Two halves of a split pinion in a robot arm must be twisted against each other, so that their teeth take up backlash. This spring does it.

- Each half carries a 5 mm pin. The pins stand at 25.5 mm radius, 36° apart.
- During fitting a 4 mm setting pin stands midway between them, at the same radius. Its place must stay free.
- The spring pushes them toward each other with about 10 N m about the pinion's axis.
- Inside is a hub 42 mm in diameter. A washer 61 mm in diameter covers the space.
- Height between the gear's face and the washer: 6.2 mm.
- The pins move only about 0.2° in work, but the load never comes off and the gearbox is closed for years.
- 200 a year.

The room is a flat ring with two pins in it, so the spring is an open ring too: 6 mm round spring wire on a 25.5 mm mean radius. It clears the hub by 1.5 mm, stays under the washer and leaves 0.2 mm of height.

Fitted, it spans 313° from the far side of one pin the long way round to the far side of the other, and runs on 0.5 mm at each end. It is bent 11° tighter than it sits, and spreading it gives the preload: about 420 N along the line between the pins, or 10 N m.

Bending is worst opposite the gap: 420 N × 50 mm = 21 N m, which is about 1,080 MPa with the curvature allowed for. Spring wire bears that under a nearly steady load. A 5 mm wire giving the same torque would see about 1.7 times as much.

Ends cut square would not stay in place. Each pin would push at 23.5° to the line between the ends, and greased steel holds only about 10° by friction. The ends would slide in by 1.5 mm and rest on the hub. That would take 1.2 mm off a spread of 4.6 mm, and leave about 7.5 N m. So each end has a hollow for its pin, parallel to the pinion's axis, 2.6 mm in radius and 0.5 mm deep. The pin beds about 22° up the hollow's outer flank, which reaches to 36°, so the end stays put without friction.

Torque and set are to be tested on first samples.

The part in CadQuery (millimetres):

```python
"""Scissor spring, drawn as fitted, spread by its pins. The origin is on the pinion's axis at the wire's mid-height, 3 mm above the gear's face; the floor of one end's hollow lies on +x."""

import math
import cadquery as cq

BACKLASH = 0.06


def chord_angle(chord, r):
    return 2 * math.degrees(math.asin(chord / 2 / r))


ROLL_PINION_MODULE, ROLL_PINION_TEETH = 1.5, 45
SETTING_ANGLE = 165
SCISSOR_R, SCISSOR_WIRE, SCISSOR_PIN_D = 25.5, 6, 5
SCISSOR_PINS = (SETTING_ANGLE - 18, SETTING_ANGLE + 18)
SCISSOR_TURN = math.degrees(2 * BACKLASH / (ROLL_PINION_MODULE * ROLL_PINION_TEETH))
SCISSOR_PIN_ARC = chord_angle(SCISSOR_PIN_D, SCISSOR_R)
SCISSOR_ARC = 360 - (SCISSOR_PINS[1] - SCISSOR_PINS[0]) - SCISSOR_PIN_ARC + 2 * SCISSOR_TURN
SCISSOR_SEAT_D, SCISSOR_SEAT_DEPTH = 5.2, 0.5  # a hollow in each end for its pin; square ends would slide in to the hub
SCISSOR_SEAT_ARC, SCISSOR_LIP = chord_angle(SCISSOR_SEAT_D, SCISSOR_R), chord_angle(SCISSOR_SEAT_DEPTH, SCISSOR_R)  # the wire runs on by the lip at each end


def make_scissor_spring():
    wire = (
        cq.Workplane("XZ")
        .moveTo(SCISSOR_R, 0)
        .circle(SCISSOR_WIRE / 2)
        .revolve(SCISSOR_ARC + 2 * SCISSOR_LIP, (0, 0, 0), (0, 1, 0))
        .rotate((0, 0, 0), (0, 0, 1), -SCISSOR_LIP)
    )
    seats = (
        cq.Workplane("XY")
        .polarArray(SCISSOR_R, -SCISSOR_SEAT_ARC / 2, SCISSOR_ARC + SCISSOR_SEAT_ARC, 2)
        .circle(SCISSOR_SEAT_D / 2)
        .extrude((SCISSOR_WIRE + 1) / 2, both=True)
    )
    return wire.cut(seats)


result = make_scissor_spring()
```
